A drone's battery pack needs a rear cover through which its leads leave. They must come to no harm when someone pulls on them.

Datum: the pack's axis on the case's end face, x across, y up.

- Case: 47 mm wide, from y = -34 to 32, with an opening 39.8 x 60.8 mm. M2.5 screws at (±25.5, ±30).
- Main leads: two, 4.2 mm thick, at (±3.6, -18). Together with a separate bar above them, this part must squeeze each by 1 mm, to resist a 50 N pull. The bar is 25 mm wide and 7.6 mm high, and reaches from 1.2 mm inside the end face to 5 mm outside it. Two M2 screws rise into the bar from below at x = ±9.5, 2.1 mm outside the end face; they are 16 mm long and must enter it by 4 mm.
- Balance lead at (-2, -1.5); its inner clamp has M2 screws at (±10, -3.5).
- The cover must come off a finished pack, over a 15.7 x 8.1 mm plug and, endwise, a 7.7 x 5.2 mm one.
- 40 a year, outdoors.

Cover, strain relief and stiffening fall into one PA12 powder print. The panel is 1.5 mm thick inside a border 5 mm deep, and a triangular rib 2.4 mm wide stiffens it. A lip 1.2 mm deep enters the case with 0.3 mm of play a side. Four ears take the M2.5 screws.

Below y = -18 the panel thickens into a jaw 25 mm wide and 6.2 mm through. Its two half-grooves are 1.6 mm deep. With a matching bar they close to 3.2 mm on the 4.2 mm leads, which is the 1 mm squeeze. The groove ends are flared so that they don't cut the insulation.

Above the jaw an opening 25.6 x 8.8 mm takes the bar, and passes the main plug when the bar is out. A slot of 9.4 x 5.8 mm passes the balance plug endwise. The M2 heads sit in notches in the lower border, 12 mm under the parting line, so 16 mm screws enter the bar by 4.

The part in build123d (millimetres):

```python
"""Rear frame."""

from build123d import *

CUT = Mode.SUBTRACT
SIDES = (-1, 1)
LEAD = 0.3  # lead-in chamfer
CLEAR = {2: 2.4, 2.5: 2.9, 3: 3.4}  # clearance holes by thread
PRINT_PLAY = 0.3  # on each side of a printed lip or pocket
XT60_PITCH = 7.2
PACK_W = 47
PACK_H = 68
PACK_WALL = 1.2
PACK_R = 3.5
EARS = [(a * 25.5, b * 30) for a in SIDES for b in SIDES]
EAR_D = 7.6
FRAME_T, FRAME_BORDER, PANEL_T, FRAME_DIP = 5, 5.5, 1.5, 2
BAY_WALL = PACK_WALL + 2.4  # round the bay in which the leads turn; the cells stop on its edge
BRACE, BRACE_W = [(-19, -8.7), (19, -8.7), (0, 29)], 2.4
LEAD_Z, BALANCE_AT, CLAMP_SCREWS = -18, (-2, -1.5), [(s * 10, -3.5) for s in SIDES]
LEAD_SLOT, BALANCE_SLOT = 8.8, (9.4, 5.8)  # they pass the plugs, so the frame comes off a finished pack
LEAD_PINCH = (4.6, 3.2)
JAW_W = 25
JAW_Z = (-1.2, FRAME_T)
BAR_H = 7.6
BAR_SCREWS, BAR_SCREW_SEAT = [(s * 9.5, 2.1) for s in SIDES], -30
AFT = Plane.XZ


def pillar(d, z0, z1, at=((0, 0),), mode=Mode.ADD, plane=Plane.XY):
    """Round bosses, or holes, from z0 to z1."""
    with BuildSketch(plane.offset(z0)) as sketch:
        with Locations(*at):
            Circle(d / 2)
    extrude(sketch.sketch, amount=z1 - z0, dir=plane.z_dir, mode=mode)


def slab(w, h, z0, z1, at=((0, 0),), r=0, mode=Mode.ADD, plane=Plane.XY):
    """Rectangular pads, or pockets, from z0 to z1."""
    with BuildSketch(plane.offset(z0)) as sketch:
        with Locations(*at):
            RectangleRounded(w, h, r) if r else Rectangle(w, h)
    extrude(sketch.sketch, amount=z1 - z0, dir=plane.z_dir, mode=mode)


def mirrored(points):
    return [(s * x, y) for x, y in points for s in SIDES]


def end_frame(thick, wall, dip):
    """z points out of the case, y up."""
    with BuildPart() as part:
        slab(PACK_W, PACK_H - dip, 0, thick, [(0, -dip / 2)], PACK_R)
        pillar(EAR_D, 0, thick, EARS)
        slab(PACK_W - 2 * FRAME_BORDER, PACK_H - 2 * FRAME_BORDER, PANEL_T, thick, r=1, mode=CUT)
        # a lip locates it in the case
        inner = (PACK_W - 2 * (wall + PRINT_PLAY), PACK_H - 2 * (wall + PRINT_PLAY))
        slab(*inner, -1.2, 0, r=PACK_R - PACK_WALL)
        chamfer(part.edges().group_by(Axis.Z)[0], LEAD)
        slab(inner[0] - 2.4, inner[1] - 2.4, -1.2, 0, r=1, mode=CUT)
        pillar(CLEAR[2.5], 0, thick, EARS, CUT)
    return part.part


def lead_jaw(y0, y1):
    """One side of the cord grip, its grooves flared at both ends."""
    with BuildPart() as part:
        slab(JAW_W, 4 * BAR_H, *JAW_Z, [(0, LEAD_Z)])
        with BuildSketch(Plane.XY.offset(JAW_Z[0])):
            with Locations(*mirrored([(XT60_PITCH / 2, LEAD_Z)])):
                SlotOverall(*LEAD_PINCH)
        extrude(amount=JAW_Z[1] - JAW_Z[0], mode=CUT)
        chamfer([e for f in part.faces().filter_by(Plane.XY) for w in f.inner_wires() for e in w.edges()], 0.6)
        slab(JAW_W, y1 - y0, *JAW_Z, [(0, (y0 + y1) / 2)], mode=Mode.INTERSECT)
    return part.part


with BuildPart() as part:
    add(end_frame(FRAME_T, BAY_WALL, FRAME_DIP))
    with BuildSketch(Plane.XY.offset(PANEL_T)):
        brace = Polygon(*BRACE, align=None)
        offset(brace, -BRACE_W, kind=Kind.INTERSECTION, mode=CUT)
    extrude(amount=FRAME_T - PANEL_T)
    slab(JAW_W + 2 * PRINT_PLAY, LEAD_SLOT, 0, PANEL_T, [(0, LEAD_Z + LEAD_SLOT / 2)], mode=CUT)
    slab(JAW_W, LEAD_SLOT, 0, PANEL_T, [(0, LEAD_Z)], mode=CUT)
    add(lead_jaw(BAR_SCREW_SEAT + 0.5, LEAD_Z))
    # the bar's screws go in from below, their heads in notches behind the border
    pillar(CLEAR[2], -LEAD_Z, PACK_H / 2, BAR_SCREWS, CUT, AFT)
    slab(4.4, 4.2, -BAR_SCREW_SEAT, PACK_H / 2, BAR_SCREWS, mode=CUT, plane=AFT)
    slab(*BALANCE_SLOT, 0, PANEL_T, [BALANCE_AT], 1.9, CUT)
    pillar(CLEAR[2], 0, PANEL_T, CLAMP_SCREWS, CUT)

result = part.part
```
